Hair and curtains must stay out of two neighbouring propellers on a quadcopter. One cover serves both, and the same piece, turned half round, serves the other side: 120,000 a year.

Heights are from the rings' top face; angles from the outboard direction, negative away from the other ring.

- Rings: 62 mm outside, 52 mm inside, axes 59 mm apart, top edge rounded 1.6 mm, joined by a notch of 2 mm radius.
- Catches: recesses 0.77 mm deep and about 4.5 mm wide in each rim, at −111° and 47°, with a ledge facing down at −4.2 mm. Vertical channels lead to them.
- Propellers: 49 mm across, hubs up to +1.2 mm, and they need free air.
- Load: 0.5 N from above, without touching a blade.
- The fuselage flank is about 26 mm inboard of the axes; leave it free.
- Fitted and removed by hand, without tools.
- The mould opens straight, without slides.

A band 1.2 mm thick follows both rims with 0.04 mm of room and laps over their rounded edge, which sets the height. Four barbs reach 0.75 mm inward and click under the ledges with 0.25 mm to spare. PA6 lets them spring. Above each barb the lip has a window with sides leaning 4°. A finger of the mould reaches through it to form the barb's top, so the injection mould needs no slide.

Over the outboard half of each propeller runs a bar with a forked spoke and a partial hoop; two more rods cross the half beside the fuselage. The rods are 1.5 mm thick and the hoop 1.3 mm, to block little air. Their middles arch to 4.9 mm above the rim, which leaves about 2.9 mm over the hub. Taken as one 59 mm rod held stiffly at its ends, with a modulus of 1,500 MPa, the bar sinks 0.5 × 59³ / (192 × 1,500 × 0.249) = 1.4 mm. With loose ends it would sink four times as far and touch, so this needs a test.

A 0.9 mm plate on the waist between the rings carries the inner ends of both bars.

The bar, spokes and hoop alone wouldn't keep out hair or a loose fold of curtain: beside the fuselage each duct would be open up to 23 mm wide, and the outboard gaps measure about 11 by 25 mm. So a woven PA6 mesh with openings of 1 mm covers each propeller. Its threads are 0.25 mm thick, which leaves 1 / 1.25² = 64% of it open. It is laid in the mould, whose halves part along it, and the rods are moulded through it. The program draws it as a plain sheet of the same weight.

At the rods' height the flank is about 2 mm further in at the rear than in front, and one piece must suit both. So the mesh turns down all round, outside the blades' tips, to a rim that reaches 0.7 mm below the rings' top face and ends within 1 mm of ring or flank. Beside the fuselage this rim rises into a wall 4.9 mm high, which stands on the ring on two feet and carries the inboard rods. Ending free, a 23 mm rod would sink 0.5 × 23³ / (3 × 1,500 × 0.249) = 5.4 mm under the load and touch a blade; carried at both ends, it sinks 0.5 × 23³ / (48 × 1,500 × 0.249) = 0.3 mm between them.

The flank comes no nearer to an axis than 26.2 mm, so the wall clears it by 0.3 mm, and the blades' tips by 0.7 mm. PA6 swells with damp, so both gaps must be checked on a damp guard. The mesh takes air, and with its rods and wall it adds about 1.3 g, so thrust must be measured, the load tried on the inboard half and between the rods too, and the guard tried with hair at full throttle.

CAD program (build123d, mm):

```python
"""Guard. The left guard; turned half round, it is the right one too.

The origin is in the craft's middle, 35.2 mm below the rings' top face; +x is outboard (left), and the nose points to -y.
"""

import math
from build123d import *

CUT = Mode.SUBTRACT
SHUT_OFF = 4  # the lean of edges along which the halves of a mould slide shut on each other
ROTOR_X, ROTOR_Y = 39, 29.5
RING_R = 31
UNDERSIDE, SEAM, CROWN, HEIGHT = 28, 32, 35.2, 50
SHOULDER_R = 1.6
WAIST_R = 2
BAND_GAP, BAND_T, BAND_LIP, BAND_FOOT, BAND_END, SADDLE_T = 0.04, 1.2, 0.8, 32.7, -122, 0.9
ROD_R, HOOP_ROD_R, NODE_R = 0.75, 0.66, 0.82
DOME_TOP, DOME_RIM = 40.1, (30.7, 35.7)
HOOP_R = 14.3
BAR_KNEE, BAR_FOOT, FORK = (-2, 1), -2.2, (4.7, -2)
BAR_END, SPOKE_ENDS, INNER_ENDS = -120, (-57, 24), (135, -172)
# The mesh is woven PA6 with 1 mm openings and 0.25 mm threads, laid in the mould; it is drawn as a plain sheet of its weight
MESH_T, MESH_FLAT, MESH_EDGE = 0.08, 16, 25.38
WALL_R, WALL_FOOT = 25.55, CROWN - 0.7  # between the blades' tips and the flank
WALLS, WALL_FEET = [(167, 150), (-56, 5), (22.5, 5)], (110, -140)  # middle and span: beside the fuselage, and under each spoke
CLIPS, CLIP_SPAN = (-111, 47), 9
HOOK_WIDTH = 4.2
BARB, BARB_Z, BARB_ROOM = 0.75, 31, 0.25  # the barb's reach, its ledge
BARB_TOP = BARB_Z - BARB_ROOM


def polar(r, angle, z=0):
    return Vector(r * math.cos(math.radians(angle)), r * math.sin(math.radians(angle)), z)


def turned(points, angle=360):
    """The outline (r, z) revolved about z, evenly to both sides of +x."""
    outline = Face(Wire.make_polygon([(r, 0, z) for r, z in points]))
    return Solid.revolve(outline if angle == 360 else outline.rotate(Axis.Z, -angle / 2), angle, Axis.Z)


def both_ends(shape):
    return [shape, shape.mirror(Plane.XZ)]


def dome_z(r):
    """Height of the middle of the guard's rods."""
    return DOME_TOP - (DOME_TOP - DOME_RIM[1]) * (r / DOME_RIM[0]) ** 5


def on_dome(p):
    return Vector(p.X, p.Y, dome_z(math.hypot(p.X, p.Y)))


def rod(a, b):
    """A round rod that follows the dome from a to b."""
    path = Edge.make_spline([on_dome(a + (b - a) * k / 8) for k in range(9)])
    section = Face(Wire.make_circle(ROD_R, Plane(path @ 0, z_dir=path % 0, x_dir=(path % 0).cross((path % 0).cross(Vector(0, 0, 1))))))
    return Solid.sweep(section, Wire(path))


def stud(r, centre, foot):
    """A round-headed post that stands at the height foot; centre is that of its head."""
    with BuildPart() as post:
        with BuildSketch(Plane.XZ):
            with BuildLine():
                head = CenterArc((0, centre.Z), r, 0, 90)
                Polyline(head @ 1, (0, foot), (r + 0.02, foot), head @ 0)
            make_face()
        revolve()
    return post.part.translate((centre.X, centre.Y))


def mesh():
    """The mesh over the front left rotor, turned down to the rim in which it ends."""
    half, rim = MESH_T / 2, WALL_FOOT + 1.3
    skirt = MESH_EDGE + (dome_z(MESH_EDGE) - rim) * math.tan(math.radians(SHUT_OFF))
    cloth = [(MESH_FLAT, DOME_TOP), (21, dome_z(21)), (MESH_EDGE, dome_z(MESH_EDGE)), (skirt, rim)]
    return turned([(0, DOME_TOP + half), *((r + half, z + half) for r, z in cloth),
                   (WALL_R + 0.3, rim), (WALL_R + 0.25, WALL_FOOT + 0.05), (WALL_R - 0.25, WALL_FOOT + 0.05), (WALL_R - 0.3, rim),
                   *((r - half, z - half) for r, z in cloth[::-1]), (0, DOME_TOP - half)])


def guard_lattice():
    """The bar, forked spokes, hoop and inboard rods over the front left rotor, with the mesh and its wall."""
    knee, fork, foot, end = Vector(BAR_KNEE), Vector(FORK), Vector(BAR_FOOT, ROTOR_Y), polar(DOME_RIM[0], BAR_END)
    tips = [polar(DOME_RIM[0], a) for a in SPOKE_ENDS]
    crossing = lambda b: min((knee + (b - knee) * k / 200 for k in range(200)), key=lambda p: abs(p.length - HOOP_R))
    posts = [stud(NODE_R + 0.08, on_dome(p), CROWN - 0.65) for p in (end, *tips)]
    shoulder = turned([(RING_R - 3, SEAM), (RING_R + 0.25, SEAM), (RING_R + 0.25, CROWN - 1), (RING_R - 1, CROWN + 0.1), (RING_R - 3, CROWN + 0.1)])
    with BuildPart() as lattice:
        with Locations(on_dome(knee), on_dome(fork)):
            Sphere(NODE_R)
        add([post - shoulder for post in posts])
        for a, b in ((knee, end), (knee, foot), (knee, fork), *((fork, tip) for tip in tips), *((knee, polar(WALL_R, angle)) for angle in INNER_ENDS)):
            add(rod(a, b))
        hoop = Edge.make_three_point_arc(*[on_dome(p.normalized() * HOOP_R) for p in (crossing(end), Vector(1, 0), crossing(foot))])
        add(Solid.sweep(Face(Wire.make_circle(HOOP_ROD_R, Plane(hoop @ 0, z_dir=hoop % 0, x_dir=(0, 0, 1)))), Wire(hoop)))
        # Wall beside the fuselage, with its feet on the ring, and short pieces of it that tie the mesh's rim to the spokes
        top = dome_z(MESH_EDGE)
        wall = [(WALL_R - 0.3, WALL_FOOT), (WALL_R + 0.3, WALL_FOOT), (WALL_R + 0.4, top), (WALL_R + 0.3, top + 1), (WALL_R - 0.3, top + 1), (WALL_R - 0.4, top)]
        brace = [(WALL_R, CROWN + BAND_GAP), (RING_R - 1.4, CROWN + BAND_GAP), (RING_R - 1.4, CROWN + 0.8), (WALL_R, top - 0.1)]
        add([turned(wall, span).rotate(Axis.Z, angle) for angle, span in WALLS])
        add([turned(brace, 3).rotate(Axis.Z, angle) for angle in WALL_FEET])
        add(mesh())
    return lattice.part


def flip(p):
    return Vector(p.X, -p.Y)


def waist_points():
    """The front left rotor, the centre of the notch between the rings, and where the notch meets the front ring."""
    centre, waist = Vector(ROTOR_X, -ROTOR_Y), Vector(ROTOR_X + math.sqrt((RING_R + WAIST_R) ** 2 - ROTOR_Y ** 2), 0)
    return centre, waist, centre + (waist - centre).normalized() * RING_R


def saddle():
    """The guard's plate on the waist between two rings."""
    centre, waist, meet = waist_points()
    neck, root, wide = Vector(ROTOR_X + BAR_FOOT - 1, -1.5), Vector(ROTOR_X + 7, -2.4), centre + polar(RING_R - 0.3, 52)
    with BuildSketch() as plate:
        with BuildLine():
            ThreePointArc(neck, root, wide)
            Polyline(wide, meet - Vector(0.1, 0.2), (waist.X - WAIST_R - 0.2, 0), flip(meet - Vector(0.1, 0.2)), flip(wide))
            ThreePointArc(flip(wide), flip(root), flip(neck))
            ThreePointArc(flip(neck), (neck.X - 0.7, 0), neck)
        make_face()
    return plate.sketch


def clip_wedge():
    """The room between the leaning sides that a clip on +x shares with the window over it."""
    half = lambda z: HOOK_WIDTH / 2 + (z - BARB_TOP) * math.tan(math.radians(SHUT_OFF))
    outline = [(RING_R - 5, side * half(z), z) for side, z in ((1, UNDERSIDE), (1, HEIGHT), (-1, HEIGHT), (-1, UNDERSIDE))]
    return Solid.extrude(Face(Wire.make_polygon(outline)), (10, 0, 0))


(centre, waist, meet), inner = waist_points(), SHOULDER_R + BAND_GAP
start, widest = centre + polar(RING_R, BAND_END), centre + polar(RING_R, 0)
lattice, foot = Pos(centre) * guard_lattice(), centre + on_dome(Vector(BAR_FOOT, ROTOR_Y))
knot = stud(NODE_R + 0.15, foot, CROWN + 0.1)
with BuildPart() as guard:
    # Band round the rims, with a lip on their shoulders
    with BuildLine() as rim:
        ThreePointArc(start, widest, meet)
        ThreePointArc(meet, waist - Vector(WAIST_R, 0), flip(meet))
        ThreePointArc(flip(meet), flip(widest), flip(start))
    with BuildSketch(Plane(centre, x_dir=polar(1, BAND_END), z_dir=polar(1, BAND_END - 90))):
        with BuildLine():
            knuckle = Vector(RING_R - SHOULDER_R, CROWN - SHOULDER_R)
            a, b = CenterArc(knuckle, inner, 0, 68), CenterArc(knuckle + Vector(BAND_T - BAND_LIP, 0), inner + BAND_LIP, 0, 76)
            Polyline(a @ 0, ((a @ 0).X, BAND_FOOT), ((b @ 0).X, BAND_FOOT), b @ 0)
            Line(a @ 1, b @ 1)
        make_face()
    sweep(path=rim.line)
    # Saddle on the waist
    extrude(Pos(0, 0, CROWN) * saddle(), SADDLE_T, dir=(0, 0, 1))
    # Clips, each under a window in the lip
    for angle in CLIPS:
        skin, tip = RING_R + BAND_GAP, RING_R - BARB
        window = turned([(RING_R - 3, SEAM), (skin + 0.02, SEAM), (skin + 0.02, CROWN + 2), (RING_R - 3, CROWN + 2)], 2 * CLIP_SPAN) & clip_wedge()
        hook = turned([(skin + 0.02, CROWN - 0.6), (skin + 0.02, BARB_TOP), (tip + 0.03, BARB_TOP), (tip + 0.03, BARB_TOP - 0.3), (skin + 0.1, BARB_TOP - 1.25),
                       (skin + BAND_T + 0.05, BARB_TOP - 1.25), (skin + BAND_T + 0.25, BAND_FOOT + 0.3), (skin + BAND_T + 0.15, CROWN - 0.6)], 2 * CLIP_SPAN) & clip_wedge()
        add(both_ends(Pos(centre) * window.rotate(Axis.Z, angle)), mode=CUT)
        add(both_ends(Pos(centre) * hook.rotate(Axis.Z, angle)))
    # The bar stands on the saddle
    with BuildSketch(Plane.YZ.offset(foot.X)):
        rise = dome_z(ROTOR_Y - 1.7) + 0.1
        Polygon((-1.7, CROWN + 0.2), (1.7, CROWN + 0.2), (1.65, rise), (0, foot.Z + 0.1), (-1.65, rise), align=None)
    extrude(amount=ROD_R + 0.1, both=True)
    add(knot)
    for end in both_ends(lattice):
        add(end)

result = guard.part
```
